A pressure gauge needs 200,000 levers a year that turn a 2.05 mm pull from a link into 30 degrees of swing, and drive a pinion with it. From the lever's 2 mm arbor the pinion (10 teeth, module 0.3, profile shift +0.4) is 15 mm away; clockwise from that line the link pulls at 86 degrees, and a 3 mm pillar stands at 79 degrees, 5.7 mm from the arbor. The lever turns anticlockwise, 39 degrees in overload; the pull is about 0.4 N on a rivet with a 1.1 mm shank, and since the sensing tubes vary, the swing must be adjustable upward by 10 percent after assembly.

An arm of 2.05 / 0.524 = 3.9 mm gives the 30 degrees. It points so that it stands nearly square to the link at mid-swing, which keeps the ratio even on both sides.

For the adjustment, the tail is a U-shaped loop, 1.1 mm wide. Squeezing it to a 3.5 mm arm adds 11 percent of swing; at 3.2 mm the rivet's eye would meet the hub. Brass C260 bends there without cracking.

The teeth belong to a 90-tooth wheel, shifted by -0.4 to match the pinion on 15 mm centres. Overload uses about ten pitches, so the fan has 15 teeth, three of them spare at the starting end. The 0.5 mm blank is pressed, its arbor hole reamed, and the teeth are hobbed from that hole so that they run true to it.

The part in FreeCAD (millimetres):

```python
"""Sector: the lever at rest, its arbor's axis on the origin and z toward the viewer; the pinion lies at 160 degrees, anticlockwise from x."""

import FreeCAD as App
import Part
from FreeCAD import Vector
from math import acos, cos, degrees, pi, radians, sin, tan

LEVER_T = 0.5
EYE_D = 3.2
RIVET_HOLE = 1.2
MODULE = 0.3
WHEEL_TEETH = 90
SHIFT = 0.4
WHEEL_BACKLASH = 0.07
SECTOR_TEETH, SPARE_TEETH, SECTOR_WINDOW, ARBOR_ANGLE, ARBOR_HOLE, SECTOR_HUB = 15, 3, 5, -20, 2, 3.2
TAIL_L, TAIL_ANGLE, LOOP_R, LOOP_L, LOOP_W = 3.9, -28, 1.5, 3.5, 1.1

Z = Vector(0, 0, 1)


def polar(radius, angle):
    return Vector(radius * cos(radians(angle)), radius * sin(radians(angle)), 0)


def plate(edges):
    return Part.Face(Part.Wire(edges)).extrude(Z * LEVER_T)


def tooth_gap(teeth, shift, backlash):
    """The space between two 20 degree involute teeth, on the x axis."""
    pitch_r, alpha = MODULE * teeth / 2, radians(20)
    base_r, root_r, top_r = pitch_r * cos(alpha), pitch_r + MODULE * (shift - 1.25), pitch_r + MODULE * (shift + 1.2)
    width = MODULE * (pi / 2 - 2 * shift * tan(alpha)) + backlash

    def flank(r):
        roll = acos(min(base_r / r, 1))
        return polar(r, degrees(width / (2 * pitch_r) + tan(roll) - roll - tan(alpha) + alpha))

    points = [flank(root_r + (top_r - root_r) * k / 6) for k in range(7)]
    mirrored = [Vector(p.x, -p.y, 0) for p in points]
    left, right = Part.BSplineCurve(), Part.BSplineCurve()
    left.interpolate(points)
    right.interpolate(mirrored)
    top = Part.makePolygon([points[-1], Vector(top_r, 0, 0), mirrored[-1]])
    root = Part.makePolygon([mirrored[0], Vector(root_r, 0, 0), points[0]])
    return plate([left.toShape()] + top.Edges + [right.toShape()] + root.Edges)


def sector_blank():
    """Fan, hub and the tail's loop, which is squeezed or spread to set the span."""
    pitch, rim = 360 / WHEEL_TEETH, MODULE * (WHEEL_TEETH / 2 + 1 - SHIFT)
    first, fan = ARBOR_ANGLE + 180 + SPARE_TEETH * pitch, SECTOR_TEETH * pitch
    start, end = polar(rim, first - fan), polar(rim, first)
    arc = Part.Arc(start, polar(rim, first - fan / 2), end).toShape()
    sides = Part.makePolygon([end, polar(1, first + 90), polar(1, first - fan - 90), start])
    blank = plate([arc] + sides.Edges)

    x, outer, inner = TAIL_L - LOOP_R, LOOP_R + LOOP_W / 2, LOOP_R - LOOP_W / 2
    a, b = Vector(x - outer, 0, 0), Vector(x - outer, -LOOP_L, 0)
    c, d = Vector(x + outer, -LOOP_L, 0), Vector(x + outer, 0, 0)
    e, f = Vector(x + inner, 0, 0), Vector(x + inner, -LOOP_L, 0)
    g, h = Vector(x - inner, -LOOP_L, 0), Vector(x - inner, 0, 0)
    loop = plate([
        Part.LineSegment(a, b).toShape(),
        Part.Arc(b, Vector(x, -LOOP_L - outer, 0), c).toShape(),
        Part.LineSegment(c, d).toShape(),
        Part.LineSegment(d, e).toShape(),
        Part.LineSegment(e, f).toShape(),
        Part.Arc(f, Vector(x, -LOOP_L - inner, 0), g).toShape(),
        Part.LineSegment(g, h).toShape(),
        Part.LineSegment(h, a).toShape(),
    ]).rotated(Vector(), Z, TAIL_ANGLE)

    hub = Part.makeCylinder(SECTOR_HUB / 2, LEVER_T)
    eye = Part.makeCylinder(EYE_D / 2, LEVER_T, polar(TAIL_L, TAIL_ANGLE))
    blank = blank.multiFuse([loop, hub, eye]).removeSplitter()
    blank = blank.cut(Part.makeCylinder(RIVET_HOLE / 2, LEVER_T, polar(TAIL_L, TAIL_ANGLE)))
    # lightening hole
    return blank.cut(Part.makeCylinder(SECTOR_WINDOW / 2, LEVER_T, polar(0.63 * rim, first - fan / 2)))


pitch = 360 / WHEEL_TEETH
sector = sector_blank()
gap = tooth_gap(WHEEL_TEETH, -SHIFT, WHEEL_BACKLASH)
first = ARBOR_ANGLE + 180 + SPARE_TEETH * pitch
sector = sector.cut([gap.rotated(Vector(), Z, first - k * pitch) for k in range(SECTOR_TEETH + 1)])
sector = sector.cut(Part.makeCylinder(ARBOR_HOLE / 2, LEVER_T))

result = sector
Part.show(result)
```
